Please design the link that puts two battery cells in series and also brings their midpoint to the circuit board.

Datum: the plane of the cells' ends, the board's top, and the middle between the cells. The axes are 9.3 mm to each side and 10 mm above the board. One cell shows its positive button, 7 mm across; the other its flat negative end. Both lie in the datum plane. Round the button the can's shoulder, which is that cell's negative pole, lies 0.5 mm further back; a card ring glued on it, 0.3 mm thick and 18 mm across with an 8 mm hole, keeps the link from shorting the cell. The board has a solder land on its top, 4.8 mm wide and centred, that reaches 6.7 mm out from the plane.

The link between the cells carries 3.2 A. The midpoint connection only senses and balances, at far lower current. The link is spot welded to the cells with both electrodes on the same side. An insulating card covers the ends down to 1.5 mm above the board. Yearly need: 50,000.

Two jobs with very different currents suggest a wide bar and a narrow tail in one piece. I stamp it from nickel-plated steel strip, 0.3 mm thick, which spot welds well and solders.

The bar is 25 x 10 mm and reaches 3.2 mm past each cell's axis. With both electrodes on one side, much of the welding current would run through the strip between them. A 0.8 mm slit from each end, continuing 3 mm past the axis, forces it through the cell. Beside a slit 9.2 x 0.3 = 2.76 mm² remains, or 1.2 A/mm² at 3.2 A.

The tail is 4 mm wide, on a 4.8 mm land. It drops from the bar's middle and turns out into a foot that ends 6.2 mm from the cells, so 0.5 mm of land stays free for the solder. Its one bend lies below the card's edge. A progressive die makes the piece.

The part in FreeCAD (millimetres):

```python
"""Series strap."""

import math

import FreeCAD as App
import Part
from FreeCAD import Vector

CELL_D = 18.4
PAD_T = 1
PAD_SINK = 0.2
SEPARATOR_T = 0.2  # tape that joins and insulates the two cans
CELL_ROOM = CELL_D + SEPARATOR_T  # from axis to axis
CELL_X = CELL_ROOM / 2
CELL_UP = PAD_T - PAD_SINK + CELL_D / 2  # axis above the board
STRIP_T, STRIP_W, STRIP_R, STRAP_L = 0.3, 10, 0.4, 25  # battery strip; 2.8 mm2 beside the slit carry 3.2 A
STRAP_CORNER = 1
SLIT_W, SLIT_PAST = 0.8, 3  # a slit runs this far past each cell's axis and sends the welding current through the can
TAIL_W = 4
STRAP_FOOT = 6.2


def bent_strip(width, foot, height):
    """Strip with a foot along y and a leg up z; the cell's end lies at y = 0, the board's top at z = 0."""

    def at(y, z):
        return Vector(-width / 2, y, z)

    bend = STRIP_R + STRIP_T  # both arcs are centred at y = z = bend
    inner = bend - STRIP_R * math.sqrt(0.5)
    outer = bend - bend * math.sqrt(0.5)
    foot_sides = Part.makePolygon([at(bend, 0), at(foot, 0), at(foot, STRIP_T), at(bend, STRIP_T)])
    inner_arc = Part.Arc(at(bend, STRIP_T), at(inner, inner), at(STRIP_T, bend)).toShape()
    leg_sides = Part.makePolygon([at(STRIP_T, bend), at(STRIP_T, height), at(0, height), at(0, bend)])
    outer_arc = Part.Arc(at(0, bend), at(outer, outer), at(bend, 0)).toShape()
    profile = Part.Wire(foot_sides.Edges + [inner_arc] + leg_sides.Edges + [outer_arc])
    return Part.Face(profile).extrude(Vector(width, 0, 0))


tail = bent_strip(TAIL_W, STRAP_FOOT, CELL_UP - STRIP_W / 2)

slit_x = CELL_X - SLIT_PAST + SLIT_W / 2  # centre of the slit's round end
slit_low, slit_high = CELL_UP - SLIT_W / 2, CELL_UP + SLIT_W / 2
slit_sides = Part.makePolygon([
    Vector(slit_x, 0, slit_low),
    Vector(STRAP_L, 0, slit_low),
    Vector(STRAP_L, 0, slit_high),
    Vector(slit_x, 0, slit_high),
])
slit_end = Part.Arc(
    Vector(slit_x, 0, slit_high),
    Vector(slit_x - SLIT_W / 2, 0, CELL_UP),
    Vector(slit_x, 0, slit_low),
).toShape()
slit = Part.Face(Part.Wire(slit_sides.Edges + [slit_end])).extrude(Vector(0, STRIP_T, 0))

strap = Part.makeBox(STRAP_L, STRIP_T, STRIP_W, Vector(-STRAP_L / 2, 0, CELL_UP - STRIP_W / 2))
corners = [edge for edge in strap.Edges if edge.BoundBox.YLength > STRIP_T / 2 ]
strap = strap.makeFillet(STRAP_CORNER, corners)
strap = strap.cut(slit).cut(slit.mirror(Vector(0, 0, 0), Vector(1, 0, 0)))

result = strap.fuse(tail).removeSplitter()
Part.show(result)
```
